This is one side of the top section of a hunter's ladder, which leans 12 degrees from upright against a tree. Measured from the rail's lower end, 21 mm square rungs are welded to its inner side at 145, 565 and 985 mm. That end stands on the next rail down, and a sleeve is welded round its first 20 mm. At 1,260 mm it butts against the next rail, inside a sleeve with a 26 mm square bore that reaches 80 mm down over it; a 1/4 in bolt crosses that sleeve fore and aft, 30 mm below the joint. A diagonal brace is bolted to the outer side at 750 mm, also with a 1/4 in bolt. If the top of the stand slips on the bark, the rail sees 220 N·m of fore-and-aft bending at the brace. It lives outdoors, and 20,000 are needed a year for a cheap product.

The 26 mm sleeve sets the outside size: 25 mm square tube leaves 1 mm of play for tolerance and coating. In S355 with a 1.5 mm wall the section modulus is 974 mm³, so 220 N·m gives 226 MPa against a yield of 355.

The rail is sawn square to 1,260 mm, because its end carries the thrust from the rail above. Two 7 mm cross holes are drilled in a jig. The brace hole at 750 mm goes through the side walls, close to the neutral axis, where it costs little strength at the most bent place. The sleeve's bolt has to pierce the front and back walls, but at 1,230 mm it is near the rail's free end, where the sleeve has taken over much of the bending. The rail is powder coated after welding.

The part in OpenSCAD (millimetres):

```openscad
// Top ladder rail.

$fn = 96;

SLEEVE = 29;  // LARGE slides in SLEEVE
LARGE = 25;
WALL = 1.5;
CORNER = 3;
HOLE = 7;  // clearance for 1/4 in bolts
PITCH = 420;
RUNGS = 3;
SECTION = RUNGS * PITCH;
SOCKET_L = 100;
SOCKET_DEEP = 80;
PIN_DROP = SOCKET_DEEP - SOCKET_L / 2;  // the sleeve's bolt lies so far under the rail's top end
BRACE_S = 4530;

// rotations that lay a bolt along an axis
ALONG_X = [0, 90, 0];
ALONG_Y = [90, 0, 0];

RAIL_HOLES = [[SECTION - PIN_DROP, ALONG_Y]];
TOP_RAIL_HOLES = concat(RAIL_HOLES, [[BRACE_S % SECTION, ALONG_X]]);

module rounded_square(w, r) {
    offset(r = r)
        square(w - 2 * r, center = true);
}

// A length of square tube along z.
module straight(w, length) {
    linear_extrude(height = length)
        difference() {
            rounded_square(w, CORNER);
            rounded_square(w - 2 * WALL, CORNER - WALL);
        }
}

// Bolt holes through both walls.
module drill(holes) {
    difference() {
        children();
        for (hole = holes)
            translate([0, 0, hole[0]])
                rotate(hole[1])
                    cylinder(d = HOLE, h = 2 * SLEEVE, center = true);
    }
}

drill(TOP_RAIL_HOLES)
    straight(LARGE, SECTION);
```
